Lower half of a pool-floor cleaner: holds two litres of dirt under a filter and rolls on four wheels. Datum: pool floor, midway between wheels; x travel, y across, z up, mm.

- Stub axles at x ±135, z 63: 12.1 bore, mouth y ±143.1, end y ±158, 4.2 screw; 30 N each.
- Upper shell: joint z 63, outside y ±125; R55 barrels about the axles flare to R61 at y ±143, with R23.2 notches round the axles for the wheel posts.
- Filter skirt 360.8 × 224.8, 2.2 thick, underside z 59; round its foot a 1.8 flange, 366 × 230, with wings 332 × 242.
- Latch hooks: 48 long, top z 40.6, reaching in to y ±140.3, windows 7 wide at x ±5.5, ±16.5; 60 N each.
- Flaps over 22 × 140 inlets at x ±105, z 32; 4 mm hinge pins, x ±124, z 34, kept down by Ø15 washers on 4.2 screws; open 60°. Closing springs of 0.5 wire round the pins from (124, 75) and (-124, -75).
- Rollers Ø24, pins 3 × 28, x ±157.5, ±29, z 16.
- Brush bar 210 × 10 × 8, x 0, underside z 8; snap hooks 4.8 wide at y ±70.
- Ballast 30 × 180 × 6, x ±71, underside z 18.5; Ø9 hole in the middle for a 4.2 screw's boss.
- Drain valves: Ø34 at (±30.5, ±80), each under a Ø39 × 3 screen, Ø20 at (±135, ±123).
- Chlorine, sun; 50,000 a year.

Sun and chlorinated water, and a shape with dozens of seats, point to injection-moulded ASA with 3 mm walls. The cavity forms the underside, and with it the toothed undersides of the latch ledges; two side slides draw the wheel spigots and the tops of the ledges.

Each wheel hangs on a 12 mm spigot in the axle's bore. With 30 N at the wheel's middle, 22 mm out, its root sees 660 / 183 = 3.6 MPa.

The latch ledges are 64 mm long, with their underside at z 42. At 60 N, 17 mm out, a 3.3 mm root bears about 9 MPa before the gussets help. Four teeth, 0.8 mm high, drop into the hook's windows under load, so the hook cannot slide out.

A 2.2 mm wall rises to z 59 under the filter's skirt and encloses the dirt. The inlets stand on throats up to z 32, so that about the first litre of dirt settles below the flaps. Barbed fingers, moulded through windows, snap over the roller pins; cradles and stops hold the flaps. Left open, these eight windows, 3.5 × 4.9 mm at the top, join dirt and pool at z 26, and grit falls out through them when the cleaner is lifted. So a tapered ASA plug, 3.4 × 4.9 mm at its top and 2.4 mm deep, is cemented into each from above. It wedges on the window's two 3.5° flanks, about flush; on the 1° flanks 0.05 mm too much width would leave it 1.4 mm proud, so there it has 0.05 mm a side for the cement.

CAD program (build123d, mm):

```python
"""Tray."""

import functools
import math
from build123d import *

WALL = 3
RIB = 1.8
DRAFT = 1
CORE_DRAFT = 0.6  # ribs, bosses and bores
SHUT_OFF = 3.5  # where steel meets steel
PLAY = 0.2
SMALL_SCREW, SCREW, BIG_SCREW = 2.9, 3.5, 4.2  # ISO 7049 tapping screws
PILOT = {SMALL_SCREW: 2.3, SCREW: 2.8, BIG_SCREW: 3.4}
BOSS = {SMALL_SCREW: 6, SCREW: 7, BIG_SCREW: 8.4}
PIN_D = 3
BOTH = (1, -1)
AXLE_X, AXLE_Z = 135, 63
WHEEL_Y = 147.5
SPIGOT_R, SPIGOT_END = 6, 10.5
FENDER_R, FLARE_R, FLARE_Y, FENDER_Y, FLARE_LAND, FLARE_BLEND = 55, 61, 130, 143, 2.5, 20
SIDE_Y = 125
POST_R, POST_RIB_X = 23, 11
POST_BACK_X, POST_BACK_Y = 4, 131.5  # the ribs behind each wheel spigot
FLOOR_Z, BILGE_R = 10, 14
SEAT_X, SEAT_Y, SEAT_Z, SEAT_R, SEAT_WALL = 180, 112, 59, 10, 2.2
TRAY_SIDE_RIBS, TRAY_END_RIBS, GUTTER = (-28, 28), (-75, -25, 25, 75), 4  # the gutter runs along the seat wall's two long sides to its drains
CATCH_X, CATCH_Y, CATCH_Z, CATCH_FOOT, CATCH_RIBS = 32, 143.5, 42, 22, (5.5, 16.5, 29)
CATCH_H = 3.4
TOOTH_XS, TOOTH_W, TOOTH_T, TOOTH_H = (5.5, 16.5), 5, 1.4, 0.8  # the tray's weight sinks these into the hook's windows, and locks the latch
INLET_X, INLET_W, INLET_L, INLET_Z = 105, 22, 140, 32
FLAP_X, FLAP_T, FLAP_PIN_D, FLAP_TAIL, FLAP_TAIL_Y, FLAP_OPEN = 124, 2, 4, 10, 68, 60
FLAP_Z = INLET_Z + FLAP_T
FLAP_PEG = 14
CRADLE_Y, CRADLE_T, KEEPER_OFFSET = 90, 3, 6.2
SPRING_WIRE = 0.5
SPRING_R = 2.6
SPRING_PITCH = 0.8
SPRING_TURNS = 5
SPRING_Y = 75
SINKER_X = 71
SINKER_W = 30
SINKER_L = 180
SINKER_T = 6
SINKER_Z, SINKER_RIBS = 18.5, (12, 75)
DRAIN_Y, DRAIN_R, DRAIN_STEM = 123, 10, 3  # the gutter's umbrella valves, under the wheel posts
SUMP_X, SUMP_Y, SUMP_R, SUMP_STEM = 30.5, 80, 17, 4  # the dirt chamber's umbrella valves
SCREEN_D = 39
SCREEN_T = 3
ROLLER_D, ROLLER_W, ROLLER_PIN_L, ROLLER_Z = 24, 4.5, 28, 16
BARB, BARB_Y, BARB_W, FINGER_T, FINGER_TOP = 0.35, 8.2, 3.3, 1.3, 24  # the spring fingers that the rollers' pins snap between
ROLLER_XS = (157.5, 29, -29, -157.5)
BRUSH_W = 10
BRUSH_Z = 8
BRUSH_H, BRUSH_HOOK_Y = 8, 70
FILTER_LIP_X = 183


def taper(length, angle=DRAFT):
    return length * math.tan(math.radians(angle))


def polar(r, angle):
    return r * math.cos(math.radians(angle)), r * math.sin(math.radians(angle))


def mirrored(points):
    """A half outline and its image across the second axis."""
    return [*points, *((-p[0], *p[1:]) for p in reversed(points) if p[0])]


def outline(points, plane=Plane.XY, inset=0):
    """A polygon; a third number rounds that corner."""
    with BuildSketch(plane) as sketch:
        Polygon(*(p[:2] for p in points), align=None)
        for corner in (p for p in points if len(p) > 2):
            fillet(sketch.vertices().sort_by_distance((*corner[:2], 0))[0], corner[2])
        if inset:
            offset(amount=-inset, kind=Kind.INTERSECTION)
    return sketch.sketch


def rounded(half_x, half_y, r, z, at=(0, 0)):
    with BuildSketch(Plane.XY.offset(z)) as sketch:
        with Locations(at):
            RectangleRounded(2 * half_x, 2 * half_y, r) if r else Rectangle(2 * half_x, 2 * half_y)
    return sketch.sketch


def block(half_x, half_y, z0, z1, draft=DRAFT, r=0, at=(0, 0)):
    """A drafted block that has these sizes at z0 and shrinks toward z1."""
    less = taper(abs(z1 - z0), draft)
    with BuildPart() as part:
        loft([rounded(half_x, half_y, r, z0, at), rounded(half_x - less, half_y - less, r and r - less, z1, at)], ruled=True)
    return part.part


def prism(points, plane, half, inset=0):
    with BuildPart() as part:
        extrude(outline(points, plane, inset), amount=half, both=True)
    return part.part


def pin(at, way, d, length):
    return Solid.make_cylinder(d / 2, length, Plane(at, z_dir=way))


def post(tip, way, d, length, draft=CORE_DRAFT):
    """A drafted round that is d across at its tip and grows toward its root."""
    return Solid.make_cone(d / 2, d / 2 + taper(length, draft), length, Plane(tip, z_dir=way))


def pilot(mouth, way, screw, depth):
    """The cored, drafted hole for a tapping screw."""
    return post(Vector(mouth) + Vector(way) * depth, -Vector(way), PILOT[screw] - 2 * taper(depth, CORE_DRAFT), depth)


def rib(points, plane, t=RIB, tip=None, along=1):
    """A rib of this outline, t thick at its tip and drafted along the plane's first (0) or second (1) axis."""
    tip = max(p[along] for p in points) if tip is None else tip
    sides = [Wire.make_polygon([plane.from_local_coords((*p, s * (t / 2 + taper(abs(p[along] - tip), CORE_DRAFT)))) for p in points]) for s in BOTH]
    return Solid.make_loft(sides, ruled=True)


def at_x(x):
    """The plane across the robot at x, with y and z as its axes."""
    return Plane.YZ.offset(x)


def at_y(y):
    """The plane along the robot at y, with x and z as its axes."""
    return Plane.XZ.offset(-y)


def above(z, way=1):
    return Solid.make_box(900, 900, 400, Plane((-450, -450, z if way > 0 else z - 400)))


def ends(*shapes):
    """The shapes, and the same at the robot's other end."""
    return [*shapes, *(s.rotate(Axis.Z, 180) for s in shapes)]


def corners(*shapes):
    """The shapes in all four quarters."""
    return ends(*shapes, *(s.mirror(Plane.XZ) for s in shapes))


UP = (0, 0, 1)
DOWN = (0, 0, -1)
FAR = (0, 1, 0)
NEAR = (0, -1, 0)


def fender(inset):
    """The flared barrel about the front axle, with its end faces drafted from the seam."""
    r, tip, y = FENDER_R - inset, FLARE_R - 1.1 * inset, FENDER_Y - inset
    flare = [(y + 1, tip), (FENDER_Y - FLARE_LAND, tip)] if not inset else [(FENDER_Y, tip + 1.4)]
    with BuildPart() as part:
        revolve(outline(mirrored([(flare[0][0], 0), *flare, *([(FLARE_Y, r), (0, r + 0.15)] if inset else [(FLARE_Y, r, FLARE_BLEND)])]), Plane((AXLE_X, 0, AXLE_Z), x_dir=FAR, z_dir=UP)), Axis((AXLE_X, 0, AXLE_Z), FAR))
        lean = y - taper(FLARE_R + 2)
        add(prism(mirrored([(lean, AXLE_Z - FLARE_R - 2), (y, AXLE_Z), (lean, AXLE_Z + FLARE_R + 2)]), at_x(AXLE_X), FLARE_R + 2), mode=Mode.INTERSECT)
    return part.part


def throat(grow, top=INLET_Z):
    return block(INLET_W / 2 + 0.5 + grow, INLET_L / 2 + 0.5 + grow, FLOOR_Z - 1, top, DRAFT, 2 + grow, (INLET_X, 0))


def roller_pocket(x, grow):
    """The cross-shaped housing of a roller, with a tower each side in which its pin's fingers can bend."""
    r, axle = ROLLER_D / 2 + 1 + grow, PIN_D / 2 + 0.03 + grow
    with BuildPart() as part:
        for radius, half in ((r, ROLLER_W / 2 + 0.4 + grow), (axle, ROLLER_PIN_L / 2 + PLAY + grow)):
            with BuildSketch(Plane.XZ) as side:
                with BuildLine():
                    tip = polar(radius, DRAFT)
                    ThreePointArc((x + tip[0], ROLLER_Z + tip[1]), (x, ROLLER_Z + radius), (x - tip[0], ROLLER_Z + tip[1]))
                    foot = tip[0] + taper(ROLLER_Z)
                    Polyline((x - tip[0], ROLLER_Z + tip[1]), (x - foot, 0), (x + foot, 0), (x + tip[0], ROLLER_Z + tip[1]))
                make_face()
            add(extrude(side.sketch, amount=30, both=True, mode=Mode.PRIVATE) & block(30, half + taper(ROLLER_Z), 0, 40, DRAFT, 0, (x, 0)))
        add([block(PIN_D / 2 + FINGER_T + 2.4 + grow, BARB_W / 2 + 2 + grow, 0, FINGER_TOP + grow, DRAFT, 0, (x, s * BARB_Y)) for s in BOTH])
    return part.part


BARB_Z = ROLLER_Z - 1.15


def barb_windows():
    top = FINGER_TOP + 4
    window = block(PIN_D / 2 + 0.05, BARB_W, BARB_Z, top, -DRAFT) & block(PIN_D, BARB_W / 2 + 0.1, BARB_Z, top, -SHUT_OFF)
    return [Pos(x, t * BARB_Y) * window for x in ROLLER_XS for t in BOTH]


def barb_plugs():
    """ASA plugs, cemented into the windows in the towers' roofs; drawn a little wide, so that they fuse with the roofs."""
    return [block(PIN_D / 2 + 0.5, BARB_W / 2 + 1, FINGER_TOP, FINGER_TOP + 0.8 * WALL, 0, 0, (x, t * BARB_Y)) for x in ROLLER_XS for t in BOTH]


def brush_groove(grow):
    return block(BRUSH_W / 2 + 0.3 + grow, SIDE_Y + 5, FLOOR_Z - 1, BRUSH_Z + BRUSH_H + grow)


@functools.cache
def tray_body(inset=0):
    top, thin = AXLE_Z + inset, inset * 0.8
    with BuildPart() as part:
        add(ends(fender(inset)))
        section = [(SIDE_Y - inset - taper(AXLE_Z - FLOOR_Z), FLOOR_Z + inset, BILGE_R - inset), (SIDE_Y - inset + taper(10), AXLE_Z + 10)]
        add(prism(mirrored(section), Plane.YZ, AXLE_X))
        add([above(top), above(FLOOR_Z + inset, -1)], mode=Mode.SUBTRACT)
        add([*ends(throat(thin, INLET_Z + (not inset))), brush_groove(thin), *(roller_pocket(x, thin) for x in ROLLER_XS)], mode=Mode.SUBTRACT)
    return part.part


def spigot_hole():
    return pilot((AXLE_X, WHEEL_Y + SPIGOT_END, AXLE_Z), NEAR, BIG_SCREW, 15)


def drain_windows(at, r, stem):
    """Three windows under an umbrella of radius r, round the hole for its stem."""
    with BuildSketch(Plane((*at, FLOOR_Z - 1))) as sketch:
        Circle(0.84 * r)
        Circle(stem / 2 + 1.7, mode=Mode.SUBTRACT)
        with PolarLocations(r / 2, 3, start_angle=90):
            Rectangle(r, RIB, mode=Mode.SUBTRACT)
        Circle(stem / 2)
    return extrude(sketch.sketch, amount=WALL + 2, mode=Mode.PRIVATE).solids()


def spring_coil_end():
    return SPRING_Y + SPRING_PITCH * (SPRING_TURNS + SPRING_RISE / 360)


SPRING_RISE = math.degrees(math.asin((SPRING_R + FLAP_PIN_D / 2 - 0.5 + SPRING_WIRE / 2) / FLAP_PEG))  # the slope of the leg that lies on the flap's peg
KEEPER_Z = FLAP_Z + FLAP_PIN_D / 2 + PLAY


def under_tail(u):
    """A point (x, z) of the open flap's tail: on its underside, u behind the hinge."""
    cos, sin = polar(1, FLAP_OPEN)
    return FLAP_X + u * cos - FLAP_T * sin, FLAP_Z - u * sin - FLAP_T * cos


floor = FLOOR_Z + WALL
with BuildPart() as part:
    add(tray_body())
    add(tray_body(WALL), mode=Mode.SUBTRACT)
    within = tray_body(WALL / 2)
    # the wall that carries the filter, tied to the rim by ribs whose sloping tops lead the filter in
    seat = block(SEAT_X + 0.4, SEAT_Y + 0.4, SEAT_Z, FLOOR_Z, -CORE_DRAFT, SEAT_R) - block(SEAT_X + 0.4 - SEAT_WALL, SEAT_Y + 0.4 - SEAT_WALL, SEAT_Z, FLOOR_Z, CORE_DRAFT, SEAT_R - SEAT_WALL)
    add(seat & within)
    gutter = SEAT_Y + GUTTER
    ties = [rib([(y, FLOOR_Z), (SIDE_Y, FLOOR_Z), (SIDE_Y, SEAT_Z - 2), (y + 0.8, SEAT_Z - 2)], at_x(x)) for x, y in ((0, SEAT_Y - 1), *((x, gutter) for x in TRAY_SIDE_RIBS))]
    stay = [(SEAT_X - 1, FLOOR_Z), (200, FLOOR_Z), (200, AXLE_Z), (FILTER_LIP_X + 3.7, AXLE_Z), (FILTER_LIP_X + 0.35, SEAT_Z + 0.6), (FILTER_LIP_X + 0.3, SEAT_Z - 1), (SEAT_X - 1, SEAT_Z - 1)]
    ties += [rib(stay, at_y(y)) for y in TRAY_END_RIBS]
    add(ends(*(tie & within for tie in ties)))
    rim = SIDE_Y - WALL
    add(ends(prism([(rim - 0.5, AXLE_Z - 1.7), (rim + 1.7, AXLE_Z + 0.5), (rim - 0.5, AXLE_Z + 0.5)], Plane.YZ, AXLE_X - FENDER_R + 2 * WALL)), mode=Mode.SUBTRACT)
    # wheel posts with their gussets and spigots
    face = FENDER_Y - WALL / 2
    lean = taper(POST_R)
    wedge = prism([(face - WALL / 2, AXLE_Z), (FENDER_Y, AXLE_Z), (FENDER_Y - lean, AXLE_Z + POST_R + 1), (face - WALL / 2 + lean / 2, AXLE_Z + POST_R + 1)], at_x(AXLE_X), POST_R + 1)
    gusset = [(gutter, floor - 1), (face - 1, floor - 1), (face, AXLE_Z + POST_R - 7), (face - 6, AXLE_Z + POST_R - 7), (SIDE_Y - 1, SEAT_Z - 2), (gutter + 0.8, SEAT_Z - 2)]
    spigot = post((AXLE_X, WHEEL_Y + SPIGOT_END, AXLE_Z), NEAR, 2 * SPIGOT_R, WHEEL_Y + SPIGOT_END - face)
    back = [(POST_BACK_Y, floor - 1), (face - 0.5, floor - 1), (face, AXLE_Z + POST_R - 4), (face - 3, AXLE_Z + POST_R - 4), (POST_BACK_Y + 0.7, AXLE_Z + SPIGOT_R)]
    add(corners(wedge & pin((AXLE_X, face - 5, AXLE_Z), FAR, 2 * POST_R, 10), spigot,
                *(rib(shape, at_x(AXLE_X + s * x), 1.6) for shape, x in ((gusset, POST_RIB_X), (back, POST_BACK_X)) for s in BOTH)))
    # the ledge under which the latch hooks, with its teeth and gussets
    root = SIDE_Y - 2
    top, flank = CATCH_Z + CATCH_H, CATCH_Y - TOOTH_T
    add(ends(prism([(root, CATCH_Z), (CATCH_Y, CATCH_Z), (CATCH_Y, CATCH_Z + 1.4), (CATCH_Y - 1.5, top - 0.6), (root, top)], Plane.YZ, CATCH_X)))
    tooth = [(flank, CATCH_Z), (flank + 0.1, CATCH_Z - TOOTH_H), (CATCH_Y - 0.6, CATCH_Z - TOOTH_H), (CATCH_Y, CATCH_Z)]
    add(corners(*(prism(tooth, at_x(x), TOOTH_W / 2) for x in TOOTH_XS)))
    add(corners(*(rib([(root, CATCH_Z + 1), (CATCH_Y - 1, CATCH_Z + 1), (root, CATCH_Z + 14)], at_x(x), RIB, CATCH_Y, 0) for x in CATCH_RIBS)))
    add(corners(rib([(SIDE_Y - 2.5, CATCH_FOOT), (SIDE_Y + 2, CATCH_FOOT), (CATCH_Y - 2, CATCH_Z + 1), (SIDE_Y - 2, CATCH_Z + 1)], at_x(CATCH_X - 3), 2.2, CATCH_FOOT)))
    # cradles, stops and spring seats of the inlet flaps; bosses, ribs and fences of the sinkers
    slot = FLAP_PIN_D / 2 + PLAY
    cradle = rib([(FLAP_X - 6, floor - 1), (FLAP_X + KEEPER_OFFSET - 2, floor - 1), (FLAP_X + KEEPER_OFFSET - 2, KEEPER_Z), (FLAP_X - 5, KEEPER_Z)], at_y(CRADLE_Y), CRADLE_T)
    add(corners(cradle, post((FLAP_X + KEEPER_OFFSET, CRADLE_Y, KEEPER_Z), DOWN, BOSS[BIG_SCREW] - 0.8, KEEPER_Z - floor + 1),
                rib([(FLAP_X - 6, floor - 1), (FLAP_X + 8, floor - 1), under_tail(FLAP_TAIL + 2), under_tail(3), (FLAP_X - 6, under_tail(3)[1])], at_y(FLAP_TAIL_Y), 2.2),
                block(1, 1 + SINKER_W / 6, floor - 1, SINKER_Z + 5, DRAFT, 0, (SINKER_X - SINKER_W / 2 - 1.3, SINKER_L / 3)),
                *(block(SINKER_W / 2 - 2, RIB / 2, floor - 1, SINKER_Z, DRAFT, 0, (SINKER_X, y)) for y in SINKER_RIBS)))
    seat_z = FLAP_Z - SPRING_R - SPRING_WIRE / 2
    add(ends(block(1.2, 5, floor - 1, seat_z, CORE_DRAFT, 0, (FLAP_X + FLAP_PEG, spring_coil_end() - 3.5)), post((SINKER_X, 0, SINKER_Z + SINKER_T - PLAY), DOWN, BOSS[BIG_SCREW], SINKER_Z + SINKER_T - floor)))
    fence = [(FLAP_X - 4, floor - 1), (FLAP_X + FLAP_PEG + 2, floor - 1), (FLAP_X + FLAP_PEG + 1.5, FLAP_Z - slot), (FLAP_X - 3.5, FLAP_Z - slot)]
    add(ends(rib(fence, at_y(spring_coil_end() + 1.3), 1.4)))  # keeps the spring on the flap's peg
    notch = prism([(FLAP_X - slot, KEEPER_Z + 1), (FLAP_X - slot, FLAP_Z - slot, slot - 0.1), (FLAP_X + slot, FLAP_Z - slot, slot - 0.1), (FLAP_X + slot, KEEPER_Z + 1)], at_y(CRADLE_Y), 5)
    add(corners(spigot_hole(), notch, pilot((FLAP_X + KEEPER_OFFSET, CRADLE_Y, KEEPER_Z), DOWN, BIG_SCREW, KEEPER_Z - floor + 0.4)), mode=Mode.SUBTRACT)
    # drains of gutter and dirt chamber, and the collars that grip the screens
    add(corners(post((SUMP_X, SUMP_Y, floor + SCREEN_T), DOWN, SCREEN_D + 3.4, SCREEN_T + 0.5, DRAFT)))
    add(corners(pin((SUMP_X, SUMP_Y, floor), UP, SCREEN_D - 0.4, SCREEN_T), *drain_windows((AXLE_X, DRAIN_Y), DRAIN_R, DRAIN_STEM), *drain_windows((SUMP_X, SUMP_Y), SUMP_R, SUMP_STEM)), mode=Mode.SUBTRACT)
    add(ends(pilot((SINKER_X, 0, SINKER_Z + SINKER_T), DOWN, BIG_SCREW, SINKER_Z + SINKER_T - floor + 1.2), block(2.5 + PLAY, 1.5, BRUSH_Z + BRUSH_H - 1, BRUSH_Z + BRUSH_H + 4, 0, 0, (0, BRUSH_HOOK_Y - 0.4))), mode=Mode.SUBTRACT)
    # barbed fingers hang from the towers' roofs, and are moulded through windows
    r, tip = PIN_D / 2, ROLLER_Z - 3.4
    finger = [(r - BARB, FINGER_TOP + 0.5), (r - BARB, BARB_Z), (r + 0.2, tip), (r + FINGER_T, tip), (r + FINGER_T + 0.2, FINGER_TOP + 0.5)]
    taken = [block(r + 2, BARB_W / 2 - 0.1, tip, FINGER_TOP + 1, -CORE_DRAFT, 0, (x, t * BARB_Y)) for x in ROLLER_XS for t in BOTH]
    add([prism([(room.center().X + s * u, z) for u, z in finger], at_y(room.center().Y), BARB_W) & room for room in taken for s in BOTH])
    add(barb_windows(), mode=Mode.SUBTRACT)
    add(barb_plugs())  # they keep the dirt in; the mould is cut without them

result = part.part
```
